Inside a telescopic pole, a coiled cord ends in a socket, and a detachable head plugs into it blind. This part holds that end.

- Datum: the face that the socket's flange sits on, square to the pole.
- Tube around it: carbon fibre, 33 mm outside, sliding closely in the pole's next section; 29 mm bore, with a 4.1 mm hole on each side, 16 mm behind the datum.
- It must be fitted and withdrawn through a 28.86 mm bore at the tube's front.
- Socket: flange 28 mm across; body 15.9 mm across and 8 mm deep. Two M2.5 screws lie on an 11.2 mm radius, 75° either side of the top, and keep its keyway upward.
- Cord: 5.5 mm, held by a gland with an M12 × 1.5 thread, 8 mm long, so that no pull reaches the contacts.
- Damp is possible. Yearly need: 600.

The narrow front bore sets the outside at 28.8 mm. Nothing may stand proud during fitting, so the part is held by two M4 set screws in cross holes, 16 mm behind the face. They are run in from outside until they lie just under the tube's surface, and their outer ends sit in the tube's holes as pegs. They tighten against nothing, so thread locker must hold them; it also keeps damp from passing along their threads to the wires.

Inside, three bores follow each other over 30 mm. A 16 mm seat, 9 mm deep, takes the socket. A 14 mm chamber gives room for its wires. A 12 mm thread, 10 mm deep, takes the gland, so a tug on the cord goes into the body and then the tube.

The flange's two M2.5 threads are 7 mm deep and end well before the cross holes. One jig drills both sets, because the angle between them decides whether the key faces up.

It is turned from 6061-T6, with seat and gland thread in one chucking. Left bare, it would corrode beside the carbon tube in damp and could seize in its gap of 0.1 mm a side, so it is anodised all over, 0.01 mm thick and sealed, before it is fitted. The coat adds about 0.005 mm a side: the outside grows to 28.81 mm and still passes the 28.86 mm bore. Thread locker cures slowly on anodised threads, so the cross holes get its activator first. The model carries a note of both treatments.

The model, in OpenSCAD:

```openscad
// Coil anchor. Holds the coiled cord's front end in the tube, with its socket facing the head. With its two set screws out it passes the narrow front bore. z = 0 is the datum, with the head toward +z and the top toward +x.

$fn = 96;

PITCH = 0.45;  // M2.5, metric coarse
LEAD = 0.5;
SOCKET_THREAD = 9;
// from a socket to the M12 x 1.5 seat of the gland that grips its cord
GLAND_WAY = 14;
GLAND_THREAD = 10;
NECK_SPIGOT = 28.8;
COIL_ANCHOR_L = 30;
COIL_ANCHOR_SCREW = -16;
MATE_SEAT = 16;
MATE_SCREWS = [for (a = [-75, 75]) 11.2 * [cos(a), sin(a)]];  // from the top, so that a flange fits with its key up only
eps = 0.01;

// A blind thread down from z = 0, with its core hole three pitches deeper.
module tapped(m, pitch, depth) {
    core = depth + 3 * pitch;
    translate([0, 0, -depth]) cylinder(d = m, h = depth + eps);
    translate([0, 0, -core]) cylinder(d = m - pitch, h = core + eps);
}

// 6061-T6, anodised 0.01 mm all over and sealed before fitting; sizes are before the coat. The M4 set screws get thread locker, with activator.
r = NECK_SPIGOT / 2;
seat = MATE_SEAT / 2;
way = GLAND_WAY / 2;
thread = GLAND_THREAD - COIL_ANCHOR_L;

difference() {
    // The half section of a turned piece about Z: [radius, z]
    rotate_extrude() polygon([
        [r - LEAD, 0],
        [r, -LEAD],
        [r, 1 - COIL_ANCHOR_L],
        [r - 1, -COIL_ANCHOR_L],
        [6, -COIL_ANCHOR_L],
        [6, thread],
        [way, thread],
        [way, -SOCKET_THREAD],
        [seat, -SOCKET_THREAD],
        [seat, -0.3],
        [seat + 0.3, 0]
    ]);
    translate([0, 0, COIL_ANCHOR_SCREW]) rotate([90, 0, 0])
        cylinder(d = 4, h = NECK_SPIGOT + 2, center = true);
    for (p = MATE_SCREWS)
        translate(p) tapped(2.5, PITCH, 7);
}
```
